Design the frame inside a prosthetic hand's palm; 600 a year. Datum: wrist face centre, X to the little finger, Y to the palm, Z to the fingertips.

- Middle and ring knuckles: 5.5 mm bush seats at (-10.5, -9.5, 98.5) and (11.5, -9.5, 97.5), the ring fanned 3.5°. In each post a 2.5 mm pin, 6 behind and 6.5 above the knuckle axis, carries a link on either side, 7.6 apart.
- Index and little posts are separate, with tabs 7.4 wide and 2.5 thick, and a 2 mm dowel 10.3 behind the knuckle axis. Knuckles (-31.5, -5, 96) and (33, -5, 91), fanned -3.5° and 8°, rolled -4° and 6°.
- Four drive housings, 9.6 mm wide and 16 from 33 below the knuckle but tapered to 7.4 at their seats, rest on faces 4 mm behind their knuckle axes and start 5.6 below them. M2.5 screws 22.5 and 30.5 below.
- Wrist plate at Z 4.5: M3 at (±14.5, -4) and (±7, -11.5), 2 mm dowels at (±14.5, -11.5). The supply lead comes up through its centre.
- Circuit board at Y -16.6, with parts on both faces and its aerial at the top. M2 screws at X, Z (-13.6, 72) and (18, 61).
- A back cover and a palm shell enclose the part from the wrist plate to a curved edge at Z 78 to 83; above it the knuckle block carries on the back cover's surface. M2 screws join them through the part at X, Z (-20.3, 75), (20.3, 74) and (10.75, 9.5).

Each drive pulls its housing toward the knuckle with 190 N. The fingers together carry 441 N along Z.

Every finger force closes through this part, and the knuckles must stay true to their drives, so it is one piece of 7075-T6 milled from plate. At 600 a year a casting tool would not save the machining.

The middle and ring posts grow out of the knuckle block, 7.4 mm wide to pass between the links. Each of these drives butts against the underside of its post, so the pull goes straight into the post and the housing screws only hold the drive down. The separate posts' tabs sit in 7.5 mm grooves, 2.5 deep, and a dowel hole in the block's upper face locates each post. The block's edge is cut back at each groove's mouth, to clear the radius that the cutter leaves where tab and post meet.

Below the block a 2.5 mm plate with deeper rails along its sides runs to a foot 36 mm wide, which takes the wrist screws and dowels. A window in the plate makes room for the parts under the board. Its narrow upper end leaves no metal beneath the aerial.

The model, in CadQuery:

```python
"""Chassis."""

import math
import cadquery as cq

M2, M2_5, M3 = 2, 2.5, 3
CLEAR = {M2: 2.4, M2_5: 2.7}
SUNK = {M2_5: 5.6}  # heads of ISO 10642
DOWEL_SLIP = 2.03
DOWEL_DEPTH = 3.3
RIVET_RUN = 2.55
LEAD_IN, DRILL_POINT, CHIP_ROOM = 0.3, math.tan(math.radians(20)), 2  # a blind hole is drilled two pitches past the tap's tip
FINGERS = {"index": ((-31.5, -5, 96), -3.5, -4), "middle": ((-10.5, -9.5, 98.5), 0, 0),
           "ring": ((11.5, -9.5, 97.5), 3.5, 0), "little": ((33, -5, 91), 8, 6)}
INNER, OUTER = ("middle", "ring"), ("index", "little")  # posts of one piece with the chassis; posts that are screwed on
AXLE_SIDE = {"middle": -1, "ring": 1}  # axles and pins go in from the nearer edge of the hand
POST_PIN = (-6, 6.5)
POST_W, HUB_R, POST_HEAD_R, POST_EDGE, BLOCK_EDGE = 7.4, 5, 3.3, 2.5, 1.2
POST_BACK = ((-11.3, -19), (-13.4, -6), (-12.2, 2))
BLOCK_TOP, TAB_T, TAB_END, TAB_GROOVE = -5.6, 2.5, -35, POST_W + 0.1  # the outer posts' tabs lie under their drives
TAB_OPEN, CORNER = -19.5, 1.5  # up to here their grooves are open to the edge; radius that the mill leaves
POST_DOWEL = (0, -10.3, BLOCK_TOP)  # with the tab, this pin takes the twist of a side load
SLEEVE_D = 5.5
EYE_R = 2.3
BED = -4
BED_REAR_W = 13.6
HOUSING_TOP = BLOCK_TOP
HOUSING_STEP = -33
SEAT_Z = -34.4
HOUSING_W = 9.6
HOUSING_SCREWS = (-22.5, -30.5)
THRUST_BEARING = (6, 12, 4.5)
COLLAR = (9, 1.2)
END_FLOAT = 0.1
MOTOR_BACK = THRUST_BEARING[2] + COLLAR[1] + END_FLOAT  # from the guide's shoulder to the gearhead's face
PALM_ROWS = [(2, -25, 25, -25, 24, 2), (9, -25.8, 25.6, -25, 23.9, 2), (14, -29, 28.7, -25, 23.2, 2.25),
             (19, -33.5, 32.8, -25.2, 22, 2.5), (25, -37.5, 35.2, -25.5, 20.5, 2.8), (39, -40, 37.8, -25.6, 16.5, 3),
             (54, -41, 39.7, -25, 14.5, 3), (68, -41.3, 41, -24, 13.8, 3), (82, -41.5, 42.5, -22.5, 13.4, 3),
             (96, -41.2, 42.9, -20.8, 13, 3)]
SEAM = 0.1
COVER_EDGE = ((-46, 81.6), (-10, 83), (46, 77.2))
WRIST_T = 4.5
WIRE_HOLE = 8
PLATE_Y, RAIL_Y, FOOT_TOP, FOOT_W = (-16, -13.5), (-14, -8.5), 13, 36
PLATE_SIDE = ((16, WRIST_T), (18, FOOT_TOP), (22.5, 24), (24, 40), (24, 84))
RAIL_SIDE = ((13, FOOT_TOP), (18, FOOT_TOP), (22.5, 24), (24, 40), (33.6, 54), (34.2, 84), (17.5, 84), (17.5, 24))
WINDOW = ((13, FOOT_TOP), (17.5, 24), (17.5, 56), (5.4, 56), (5.4, 82.5))  # its narrow end leaves no metal under the aerial
FOOT_SCREWS = ((-14.5, -4), (-7, -11.5), (7, -11.5), (14.5, -4))
FOOT_DOWELS, FOOT_THREAD = ((-14.5, -11.5), (14.5, -11.5)), 7.5
PALM_SCREWS = ((-20.3, 75), (20.3, 74), (10.75, 9.5))
SCREW_SEAT = {name: -6.5 if name in INNER else -8.5 for name in FINGERS}  # where the drives' screws end, behind the knuckle
BOARD_Y = -16.6
BOARD_SCREWS, BOARD_RESTS = ((-13.6, 72), (18, 61)), ((-20, 40), (20, 40))


def back(y):
    """A workplane at y that extrudes toward the back of the hand."""
    return cq.Workplane("XZ", origin=(0, y, 0))


def turn(axis, angle):
    return cq.Location((0, 0, 0), axis, angle)


def knuckle(name):
    at, fan, roll = FINGERS[name]
    return cq.Location(at) * turn((0, 1, 0), fan) * turn((0, 0, 1), roll)


def hull(plane, *circles):
    """The outline of a belt round circles (centre, radius) that are listed anticlockwise."""
    pairs = list(zip(circles, circles[1:] + circles[:1]))
    normals = [math.atan2(b[1] - a[1], b[0] - a[0]) - math.acos((ra - rb) / math.dist(a, b)) for (a, ra), (b, rb) in pairs]

    def on(circle, t):
        return (circle[0][0] + circle[1] * math.cos(t), circle[0][1] + circle[1] * math.sin(t))

    belt = cq.Workplane(plane).moveTo(*on(circles[0], normals[-1]))
    for k, (a, b) in enumerate(pairs):
        start, span = normals[k - 1], (normals[k] - normals[k - 1]) % math.tau
        belt = belt.threePointArc(on(a, start + span / 2), on(a, normals[k])).lineTo(*on(b, normals[k]))
    return belt.close()


def both_sides(points):
    return [*points, *((-x, z) for x, z in reversed(points))]


def section(row, slope, count=16):
    """The outline across the palm's back: half of a full ellipse that leans in from the parting by slope, the draft."""
    z, x0, x1, y0, _, power = row
    x, half = (x0 + x1) / 2, (x1 - x0) / 2
    lean, fine = min(slope * abs(y0), 0.6 * half), []
    for k in range(401):
        c, rise = math.cos(k * math.pi / 400), math.sin(k * math.pi / 400) ** (2 / power) if 0 < k < 400 else 0
        u = math.copysign(abs(c) ** (2 / power), c)
        fine.append(cq.Vector(x + (half - lean * rise) * u, y0 * rise, z))
    run = [0]
    for a, b in zip(fine, fine[1:]):
        run.append(run[-1] + (b - a).Length)
    points, i = [fine[0]], 0
    for k in range(1, count):
        s = run[-1] * k / count
        while run[i + 1] <= s:
            i += 1
        points.append(fine[i] + (fine[i + 1] - fine[i]) * ((s - run[i]) / (run[i + 1] - run[i])))
    points.append(fine[-1])
    ways = [cq.Vector(-lean, sign * y0, 0).normalized() * (run[-1] / count) for sign in (1, -1)]
    curve = cq.Edge.makeSpline(points, tangents=ways, parameters=list(range(count + 1)), scale=False)
    return cq.Wire.assembleEdges([curve, cq.Edge.makeLine(cq.Vector(x0, 0, z), cq.Vector(x1, 0, z))])


def even(rows, count=20):
    """Rows at even steps, on curves that pass through the given ones and never overshoot them."""
    steps = [math.hypot(b[0] - a[0], max(abs(v - u) for u, v in zip(a[1:5], b[1:5]))) for a, b in zip(rows, rows[1:])]
    rates = [[(v - u) / h for u, v in zip(a, b)] for a, b, h in zip(rows, rows[1:], steps)]
    slopes = [rates[0], *([2 * p * q / (p + q) if p * q > 0 else 0 for p, q in zip(a, b)] for a, b in zip(rates, rates[1:])), rates[-1]]
    out = []
    for i in range(count):
        s, k = i * sum(steps) / (count - 1), 0
        while k < len(steps) - 1 and s > steps[k]:
            s, k = s - steps[k], k + 1
        t, h = s / steps[k], steps[k]
        out.append([(1 + 2 * t) * (1 - t) ** 2 * a + t * (1 - t) ** 2 * h * p + t * t * (3 - 2 * t) * b + t * t * (t - 1) * h * q
                    for a, b, p, q in zip(rows[k], rows[k + 1], slopes[k], slopes[k + 1])])
    return out


def neighbours(rows):
    return [(rows[max(k - 1, 0)], rows[min(k + 1, len(rows) - 1)]) for k in range(len(rows))]


def palm_body():
    """The back half of the palm, a smooth solid through its rows."""
    rows = even(PALM_ROWS)
    steep = [min(math.hypot(1, max(abs(b[1] - a[1]), abs(b[2] - a[2])) / (b[0] - a[0])), 4) for a, b in neighbours(rows)]
    return cq.Solid.makeLoft([section(r, math.tan(math.radians(1.5)) * s) for r, s in zip(rows, steep)])


def under_edge(foot=WRIST_T + SEAM, depth=30):
    """The room between the wrist plate and the covers' upper edge."""
    return (
        back(2)
        .moveTo(*COVER_EDGE[0])
        .threePointArc(COVER_EDGE[1], COVER_EDGE[2])
        .lineTo(COVER_EDGE[2][0], foot)
        .lineTo(COVER_EDGE[0][0], foot)
        .close()
        .extrude(depth + 2)
    )


def turned_part(profile):
    """The solid of a profile (radius, z) turned about Z."""
    return cq.Workplane("XZ").polyline(profile).close().revolve(360, (0, 0, 0), (0, 1, 0)).val()


def lead_in(at, direction, d):
    """The countersink at the mouth of a hole that runs along direction."""
    return cq.Solid.makeCone(d / 2 + LEAD_IN, d / 2, LEAD_IN, cq.Vector(*at), cq.Vector(*direction))


def dowel_hole(d):
    """A reamed blind hole from z = 0 up, with its lead-in and the drill's point."""
    r = d / 2
    return turned_part([(0, 0), (r + LEAD_IN, 0), (r, LEAD_IN), (r, DOWEL_DEPTH), (0, DOWEL_DEPTH + 0.55)])


def sunk_hole(d, length, above=0.01):
    """A countersunk clearance hole whose screw ends on z = 0 and points to -Z."""
    r, head = CLEAR[d] / 2, SUNK[d] / 2
    return turned_part([(0, above), (head + above, above), (r, r - head), (r, -length), (0, -length)])


def post_body():
    """A knuckle post with the rib in which it runs out on the back of the knuckle block."""
    low, crown, shoulder = POST_BACK
    post = (
        hull("YZ", ((low[0] + 3, low[1] - 3), 3), ((0, low[1] - 3), 3), ((0, 0), 3), (POST_PIN, POST_HEAD_R),
             ((shoulder[0] + 6.5, shoulder[1] - 1), 6.5), ((crown[0] + 8, crown[1]), 8))
        .extrude(POST_W / 2, both=True)
        .faces("|X").edges().fillet(POST_EDGE)
    )
    hub = hull("YZ", ((0, -12), HUB_R), ((0, 0), HUB_R)).extrude(POST_W / 2, both=True)
    eye = hull("YZ", ((0, 0), 3), (POST_PIN, EYE_R)).extrude(POST_W / 2, both=True)
    bores = cq.Workplane("YZ").circle(SLEEVE_D / 2).moveTo(*POST_PIN).circle(RIVET_RUN / 2).extrude(15, both=True)
    return post.union(hub.union(eye)).cut(bores)


def block_body():
    """The knuckle block, with a level for each finger."""
    spans = {"index": (-14.5, 9.4), "middle": (-7.5, 10), "ring": (-10, 8), "little": (-9.6, 13.5)}
    tops = []
    for name, (at, fan, _) in FINGERS.items():
        for x in spans[name]:
            place = cq.Location(at) * turn((0, 1, 0), fan) * cq.Location((x, 0, BLOCK_TOP))
            tops.append(place.toTuple()[0][::2])
    return (
        back(-SEAM)
        .polyline([COVER_EDGE[0], *tops, COVER_EDGE[2]])
        .threePointArc(COVER_EDGE[1], COVER_EDGE[0])
        .close()
        .extrude(30)
        .edges("|Y").filter(lambda e: 15 < abs(e.Center().x) < 30)
        .fillet(2)
    )


def bed_side(name):
    """One side of a drive's bed; an inner one widens at its mouth, so that the cutter passes the post."""
    front, rear = HOUSING_W / 2 + 0.1, BED_REAR_W / 2
    mouth = [(POST_W / 2 + 4, HOUSING_TOP), (front, HOUSING_TOP - 4)] if name in INNER else [(front, 4)]
    return [*mouth, (front, HOUSING_STEP + 4), (rear, HOUSING_STEP + 1), (rear, SEAT_Z - MOTOR_BACK - 3)]


def drive_bed(name):
    """What is milled out of the chassis for one drive, in its finger's frame."""
    bed = back(BED).polyline(both_sides(bed_side(name))).close().extrude(-16).edges("|Y").edges("<Z").fillet(2.5)
    if name in OUTER:
        groove = back(BED).center(0, TAB_END / 2).slot2D(TAB_GROOVE - TAB_END, TAB_GROOVE, 90).extrude(TAB_T)
        opening = (
            back(BED)
            .center(math.copysign(3, FINGERS[name][1]), (TAB_END + TAB_OPEN) / 2)
            .rect(TAB_GROOVE + 6, TAB_GROOVE + TAB_OPEN - TAB_END)
            .extrude(TAB_T)
            .edges("|Y").fillet(TAB_GROOVE / 2)
        )
        # clears the cutter's radius under the post
        relief = back(BED).center(0, BLOCK_TOP).slot2D(HOUSING_W, 2 * CORNER).extrude(TAB_T + CORNER)
        bed = bed.union(groove.union(opening)).union(relief)
    return bed


def blind_thread(d, pitch, depth):
    """A tapped hole from z = 0 down."""
    core, floor = (d - pitch) / 2, depth + CHIP_ROOM * pitch
    return turned_part([(0, 0), (d / 2, 0), (d / 2, -depth), (core, -depth), (core, -floor), (0, -floor - core * DRILL_POINT)])


# knuckle block
block = block_body()
chassis = (
    block.intersect(palm_body())
    .edges("%BSPLINE")
    .filter(lambda e: e.positionAt(0.5).z > COVER_EDGE[1][1] and e.positionAt(0.5).y < -1)
    .fillet(BLOCK_EDGE)
)
chassis = chassis.cut(cq.Workplane().box(42, 10, 30).translate((0.5, FINGERS["middle"][0][1] + HUB_R + 5, 90)))

# posts, or the roots of those that are screwed on
post = post_body()
for name in FINGERS:
    top = 20 if name in INNER else BLOCK_TOP
    room = cq.Workplane().box(10, 30, 60, centered=False).translate((-5, -24 if name in INNER else -36, top - 60))
    root = post.intersect(room).val().moved(knuckle(name))
    chassis = chassis.union(cq.Workplane(obj=root).cut(under_edge()))

# plate
plate_t = PLATE_Y[1] - PLATE_Y[0]
window = (
    back(PLATE_Y[1]).polyline(both_sides(WINDOW)).close().extrude(plate_t)
    .edges("|Y").filter(lambda e: e.Center().z > 50)
    .fillet(3)
)
chassis = chassis.union(back(PLATE_Y[1]).polyline(both_sides(PLATE_SIDE)).close().extrude(plate_t).cut(window))

# rails
rail_t = RAIL_Y[1] - RAIL_Y[0]
rail_x, rail_z = RAIL_SIDE[-3]
rails = (
    back(RAIL_Y[1])
    .polyline(RAIL_SIDE).close()
    .polyline([(-x, z) for x, z in RAIL_SIDE]).close()
    .extrude(rail_t)
)
lugs = (
    back(RAIL_Y[1])
    .pushPoints([(s * (rail_x + 0.2), rail_z / 2) for s in (-1, 1)])
    .rect(4.4, rail_z)
    .extrude(rail_t)
    .intersect(block)
)
rails = rails.union(lugs).edges("|Y").filter(lambda e: abs(abs(e.Center().x) - rail_x) < 0.2).fillet(1.6)
chassis = chassis.union(rails)

# foot, and the pillars between the covers
chassis = chassis.union(
    back(-SEAM)
    .polyline(both_sides([(FOOT_W / 2, WRIST_T), (FOOT_W / 2, FOOT_TOP)])).close()
    .pushPoints(PALM_SCREWS[:2]).circle(2.5)
    .extrude(-RAIL_Y[0] - SEAM)
)
chassis = chassis.union(back(PLATE_Y[0]).pushPoints([*BOARD_SCREWS, *BOARD_RESTS]).circle(2).extrude(PLATE_Y[0] - BOARD_Y))

for name in FINGERS:
    chassis = chassis.cut(drive_bed(name).val().moved(knuckle(name)))

holes = [sunk_hole(M2_5, 6, 1 if name in OUTER else 0.01).moved(knuckle(name) * cq.Location((0, SCREW_SEAT[name], z), (1, 0, 0), 90))
         for name in FINGERS for z in HOUSING_SCREWS]
holes += [cq.Solid.makeCylinder(WIRE_HOLE / 2, FOOT_TOP)]
holes += [blind_thread(M3, 0.5, FOOT_THREAD).moved(cq.Location((*p, WRIST_T), (1, 0, 0), 180)) for p in FOOT_SCREWS]
holes += [back(0).pushPoints(BOARD_SCREWS).circle(M2 / 2).extrude(20)]
holes += [back(0).pushPoints(PALM_SCREWS).circle(CLEAR[M2] / 2).extrude(20)]
holes += [dowel_hole(DOWEL_SLIP).moved(cq.Location((*p, WRIST_T))) for p in FOOT_DOWELS]
holes += [dowel_hole(DOWEL_SLIP).moved(knuckle(name) * cq.Location(POST_DOWEL, (1, 0, 0), 180)) for name in OUTER]
holes += [lead_in((AXLE_SIDE[name] * POST_W / 2, 0, 0), (-AXLE_SIDE[name], 0, 0), SLEEVE_D).moved(knuckle(name)) for name in INNER]
for hole in holes:
    chassis = chassis.cut(hole)

result = chassis
```
